- Takes the play out of a crossed-roller slide: it pushes one rail toward its rollers, adjustably, and must be back at its setting after a bake at 200 °C.
- The rail lies on an aluminium carriage. It is 100 mm long and 8 mm high, its rollers run 4 mm up, and its own screws sit 12.5 and 37.5 mm either side of its middle.
- Measured from the middle of the rail's back face, the carriage has M4 threads 5 mm behind the rail and 35 mm to each side. The carriage ends 10 mm behind the rail.
- Adjustment is by M4 set screws, 6 mm long, with a lock patch. They are turned from the carriage's edge with the slide assembled.
- A bracket sweeps overhead, 9.6 mm above the carriage, up to 25.4 mm either side of the middle.
- Besides the preload, up to 85 N from the slide pushes back at the rail.
- 100 pieces a year.

Three M4 set screws through the bar press on the rail's back. They stand at the middle and 25 mm to each side, halfway between the rail's own screws, so the push is spread along the rail. They act 4 mm up, level with the rollers, and therefore don't tip it.

The bar is 9.5 mm wide and stands 0.25 mm clear of the rail, so that only the screws touch. The 6 mm screws have about 5.7 mm of thread in it and end inside, out of the way but open to a key from the carriage's edge.

At 7.5 mm high it passes 2.1 mm under the bracket. The heads of its two holding screws are sunk 4.5 mm, with 3 mm of metal under them. The length of 81.5 mm leaves about 2 mm outside each head pocket.

It is milled from 6061-T6 flat bar and anodised. In a bake it grows with the carriage, so its screws aren't pulled sideways.

The model, in build123d:

```python
"""Gib bar. Carries the screws that preload the slide.

Origin in the middle of the underside, 5 mm behind the rail's back; the rail lies toward +y.
"""

from build123d import *

CLEARANCE = {3: 3.4, 4: 4.5, 5: 5.5, 6: 6.6, 8: 9.0}
COUNTERBORE = {3: 6.0, 4: 7.6, 5: 9.5, 6: 10.5, 8: 14.0}
HEAD_SINK_M4 = 4.5
RAIL_H = 8
GIB_BAR_L = 81.5
GIB_BAR_W = 9.5
GIB_BAR_H = 7.5
GIB_BAR_SCREW_X = 35
PRELOAD_SCREWS = (-25, 0, 25)
SIDES = (-1, 1)
DOWN = (0, 0, -1)
BACK = (0, 1, 0)
ON_BASE = (Align.CENTER, Align.CENTER, Align.MIN)


def drill(places, way, d, depth):
    with Locations(*[Plane(p, z_dir=way) for p in places]):
        Cylinder(d / 2, depth, align=ON_BASE, mode=Mode.SUBTRACT)


def counterbore(places, way, size, depth, sink):
    drill(places, way, CLEARANCE[size], depth)
    drill(places, way, COUNTERBORE[size], sink)


with BuildPart() as bar:
    Box(GIB_BAR_L, GIB_BAR_W, GIB_BAR_H, align=ON_BASE)
    counterbore([(s * GIB_BAR_SCREW_X, 0, GIB_BAR_H) for s in SIDES], DOWN, 4, GIB_BAR_H, HEAD_SINK_M4)
    drill([(x, -GIB_BAR_W / 2, RAIL_H / 2) for x in PRELOAD_SCREWS], BACK, 4, GIB_BAR_W)  # M4 through

result = bar.part
```
